Needed: the driven pulley on the input shaft of a robot's wrist reducer.

All sizes run from the shaft's free end. The shaft is 20 mm across and hollow, with cables inside, so nothing may enter it. It has two flats, 0.5 deep and 10 long, square to each other. The reducer's face stands at 16 mm. The belt is HTD 3M, 6 wide, with its middle at 4 mm; the motor's pulley has 24 teeth and flanges, and the shaft must turn at two thirds of its speed. The belt is slipped on sideways, together with the motor's pulley, after yours is in place.

It transmits 0.35 N m at peak, at up to 3,000 rpm, and reverses all the time, so it must not work loose or run out. Cleanroom air. We build 400 a year.

Two thirds of the speed from 24 teeth means 36, a pulley 33.6 mm across. The motor's pulley guides the belt with its flanges, so this one has none and the belt slips over it.

It is 8 mm wide, centred on the belt, which makes it flush with the shaft's end. I turn and bore the blank from 7075, a hard aluminium for teeth that reverse constantly, and mill the teeth.

The bore is 20.02. Two M3 set screws, square to each other, bear on the two flats. Together they push the pulley against the far side of the shaft and take up the play, which one screw would do in one direction only. At 9.5 mm radius the peak torque is 37 N. Constant reversing would in time work plain screws loose, so both go in with low-outgassing thread lock.

Between bore and tooth roots there are 5.5 mm, so 5 mm screws end below the teeth and never touch the belt.

The model, in CadQuery:

```python
"""Wrist pulley. Two set screws, square to each other, bear on the shaft's flats and take up the bore's play."""

import math
import cadquery as cq

WRIST_GEAR_SHAFT = 20
BELT_PITCH, BELT_WIDTH, BELT_COUNT = 3, 6, 1
TEETH, SCREW = 36, 3
TOOTH_CORD, TOOTH_DEPTH, TOOTH_WIDTH, TOOTH_TIP = 0.38, 1.3, 1.9, 0.25
BORE_PLAY, BELT_GAP = 0.02, 1

pulley_d = TEETH * BELT_PITCH / math.pi - 2 * TOOTH_CORD
pulley_width = BELT_COUNT * (BELT_WIDTH + BELT_GAP) + BELT_GAP


def toothed_rim():
    """About the belt's middle plane."""
    radius = pulley_d / 2
    grooves = (
        cq.Workplane("XY")
        .polarArray(radius, 0, 360, TEETH)
        .slot2D(2 * TOOTH_DEPTH, TOOTH_WIDTH)
        .extrude(pulley_width / 2, both=True)
    )
    return (
        cq.Workplane("XY")
        .circle(radius)
        .extrude(pulley_width / 2, both=True)
        .cut(grooves)
        .edges("|Z")
        .filter(lambda e: abs(math.hypot(e.Center().x, e.Center().y) - radius) < 1e-4)
        .fillet(TOOTH_TIP)
    )


bore = cq.Workplane("XY").circle((WRIST_GEAR_SHAFT + BORE_PLAY) / 2).extrude(pulley_width, both=True)
screw_right = cq.Workplane("YZ").circle(SCREW / 2).extrude(pulley_d / 2)
screw_back = cq.Workplane("XZ").circle(SCREW / 2).extrude(-pulley_d / 2)

result = toothed_rim().cut(bore).cut(screw_right).cut(screw_back)
```
